A 245 kg robot has a steel battery box welded on an 8 mm steel base plate. Behind the box, a wheel module is bolted to the plate on each side. This part leads that module's moment into the box's rear wall.

Datum: outer face of the wall, top of the plate.
- It stands upright, square to the wall, in a plane 88 mm inboard of the module's axis. The axis is 206 mm behind the wall.
- Load at the axis: 1,200 N upward when the robot rocks on two wheels, plus 370 N m from the tyre's grip on the floor, in the part's own plane.
- The weld between wall and plate runs through the corner where the part sits.
- A slot in the plate begins 8 mm outboard of the plane.
- A Ø21 cable grommet is centred 292 mm behind the wall, 11 mm inboard of the plane.
- Cable plugs pass 112 mm above the plate.
- Painted with the frame; 120 a year.

The part is an upright rib that makes the thin plate deep where the moment is largest, at the wall. I cut it by laser from 5 mm S355, which welds to both neighbours and needs no bend.

It is 55 mm high and 273 mm long. That carries it past the module's axis and stops it 8.5 mm short of the grommet's edge. Half its thickness leaves 5.5 mm to the slot.

The lower corner at the wall is cut off by 10 mm, so the box's seam passes through without a notch in the weld. This is also the weakest section, with 45 mm left. The moment there is 1,200 × 0.206 + 370 = 617 N m. Together with a 60 mm strip of the plate the section modulus is about 5,170 mm³, which gives 120 MPa against 355.

The far end slopes down at 45° to a toe 6 mm high, so the stiffness fades out instead of ending in a step, and the toe still gives the weld an edge to hold.

The model, in build123d:

```python
"""Rear gusset."""

from build123d import *

GUSSET_END_Y = 400
GUSSET_H = 55
GUSSET_T = 5
GUSSET_TOE = 6
GUSSET_SNIPE = 10
BOX_Y = -58
BOX_HALF = 185


def outline(points, plane=Plane.XY):
    """A closed sketch. A third number breaks that corner: a chamfer, or a radius if it is negative."""
    with BuildSketch() as sketch:
        Polygon(*[p[:2] for p in points], align=None)
        for x, y, size in (p for p in points if len(p) == 3):
            corner = sketch.vertices().sort_by_distance((x, y, 0))[0]
            chamfer(corner, size) if size > 0 else fillet(corner, -size)
    return plane * sketch.sketch


way = 1

length = GUSSET_END_Y - way * BOX_Y - BOX_HALF
edge = [(0, 0, GUSSET_SNIPE), (length, 0), (length, GUSSET_TOE), (length + GUSSET_TOE - GUSSET_H, GUSSET_H), (0, GUSSET_H)]
with BuildPart() as plate:
    extrude(outline(edge, Plane.YZ), GUSSET_T / 2, both=True)

result = plate.part
```
